Design the body that carries an encoder's bearings, light source and circuit board. The datum is its front face, on the shaft axis; angles are seen from behind.
- Two 6802 bearings (15 × 24 × 5), bonded in and preloaded against each other with 15 N.
- A flat spring holds it at the front: two M3 screws at 17 mm radius, 135° and 315°. The spring's ring, 53 to 58 mm across, must stay free.
- Two fixed posts in front, at 45° and 225°, start 24 mm from the axis. The body must be able to move 1 mm toward them.
- Board, 58 mm across, behind: three M3 standoffs at 25 mm radius (60°, 180°, 300°) and two 3 mm dowels at 23 mm radius (150°, 330°).
- LED at 17.5 mm radius, 90°, shining rearward: can 4.65 mm across, flange 5.4, top of the lens 5.3 above the flange. It shines through a glass code disc, which turns 3.3 mm behind the body.

4,000 a year, for a motor turning at 3,000 rpm.

Both bearings must share one axis, so the seats are turned in one chucking, from 6061-T6 bar, which is light on the spring that holds it.

The seats are 24.03 mm, with room for the bonding compound. Between them stands a 1 mm lip with a 22.4 mm bore. It parts the outer rings, so the inner ones can be pushed together for the preload. Two bearings and the lip make the body 11 mm long.

Outside it is 58 mm, like the board. At the front only a boss, 46 across and 1 high, touches the spring. It leaves the ring free and passes between the posts when the body moves forward.

The LED goes in from the front: a 5.6 mm bore, 6.5 deep, stops its flange, and 4.7 mm lets the can through. The dowel holes are 2.98 mm, for a press fit.

The model, in FreeCAD:

```python
"""Encoder base."""

import FreeCAD as App
import Part
from FreeCAD import Vector
from math import cos, radians, sin, tan

PITCH = {2.5: 0.45, 3: 0.5, 4: 0.7, 5: 0.8, 6: 1}  # ISO 261 coarse
FILLET = 0.5
PIN_D = 3
PIN_HOLE_D = PIN_D - 0.02
ENCODER_BEARING = (15, 24, 5)  # 6802
POST_ANGLE = 45
LEAF_LUG_R = 17
BASE_D = 58
BASE_L = 11
BASE_BOSS_D, BASE_BOSS_H, BASE_LIP_D = 46, 1, 22.4  # the boss passes between the bracket's posts, so the encoder can follow the shaft by its height
BASE_SEAT_D = ENCODER_BEARING[1] + 0.03  # with room for retaining compound
BASE_THREAD, BASE_DRILL = 6.8, 8
STANDOFF_R = 25
STANDOFF_ANGLES = [60, 180, 300]
TRACK_R, TRACK_ANGLE = 17.5, 90  # where the light passes the disc
BOARD_PIN_R = 23
BOARD_PIN_ANGLES = [150, 330]
LED_HOLE_D, LED_SEAT_D, LED_SEAT = 4.7, 5.6, 6.5


def slope(angle):
    return tan(radians(angle))


def polar(r, angle):
    return r * cos(radians(angle)), r * sin(radians(angle))


def outline(points):
    """A closed section. A corner (u, v, "R", size) is rounded and (u, v, "C", size) is chamfered."""
    corners = [Vector(p[0], 0, p[1]) for p in points]
    edges = []
    for i, p in enumerate(points):
        corner = start = end = corners[i]
        bend = None
        if len(p) == 4:
            kind, size = p[2:]
            before = (corners[i - 1] - corner).normalize()
            after = (corners[(i + 1) % len(corners)] - corner).normalize()
            half = before.getAngle(after) / 2
            setback = size / tan(half) if kind == "R" else size
            start, end = corner + before * setback, corner + after * setback
            if kind == "R":
                middle = corner + (before + after).normalize() * (size / sin(half) - size)
                bend = Part.Arc(start, middle, end).toShape()
            else:
                bend = Part.LineSegment(start, end).toShape()
        if i == 0:
            first = start
        else:
            edges.append(Part.LineSegment(last, start).toShape())
        if bend:
            edges.append(bend)
        last = end
    edges.append(Part.LineSegment(last, first).toShape())
    return Part.Face(Part.Wire(edges))


def tapped_hole(m, thread, drill):
    """The room of a blind tapped hole that runs down from z = 0."""
    core = (m - PITCH[m]) / 2
    section = outline([(0, 0), (m / 2, 0), (m / 2, -thread), (core, -thread), (core, -drill), (0, -drill - core * slope(20))])
    return section.revolve(Vector(0, 0, 0), Vector(0, 0, 1), 360)


POST_ANGLES = [POST_ANGLE, POST_ANGLE + 180]
LEAF_LUG_ANGLES = [a + 90 for a in POST_ANGLES]
BASE_SECTION = [
    (BASE_SEAT_D / 2, 0, "C", 0.3),
    (BASE_BOSS_D / 2, 0),
    (BASE_BOSS_D / 2, BASE_BOSS_H, "R", FILLET),
    (BASE_D / 2, BASE_BOSS_H, "C", 0.3),
    (BASE_D / 2, BASE_L, "C", 0.3),
    (BASE_SEAT_D / 2, BASE_L, "C", 0.3),
    (BASE_SEAT_D / 2, BASE_L - ENCODER_BEARING[2]),  # a 6802 on each side of the lip, which parts their outer rings for the preload
    (BASE_LIP_D / 2, BASE_L - ENCODER_BEARING[2]),
    (BASE_LIP_D / 2, ENCODER_BEARING[2]),
    (BASE_SEAT_D / 2, ENCODER_BEARING[2]),
]

base = outline(BASE_SECTION).revolve(Vector(0, 0, 0), Vector(0, 0, 1), 360)
hole = tapped_hole(3, BASE_THREAD, BASE_DRILL)
for a in STANDOFF_ANGLES:
    base = base.cut(hole.translated(Vector(*polar(STANDOFF_R, a), BASE_L)))
hole_from_below = hole.rotated(Vector(0, 0, 0), Vector(1, 0, 0), 180)
for a in LEAF_LUG_ANGLES:
    base = base.cut(hole_from_below.translated(Vector(*polar(LEAF_LUG_R, a), 0)))
track = Vector(*polar(TRACK_R, TRACK_ANGLE), 0)
base = base.cut(Part.makeCylinder(LED_HOLE_D / 2, BASE_L, track))
base = base.cut(Part.makeCylinder(LED_SEAT_D / 2, LED_SEAT, track))
for a in BOARD_PIN_ANGLES:
    base = base.cut(Part.makeCylinder(PIN_HOLE_D / 2, BASE_L, Vector(*polar(BOARD_PIN_R, a), 0)))  # ISO 2338 3 m6

result = base.removeSplitter()
Part.show(result)
```
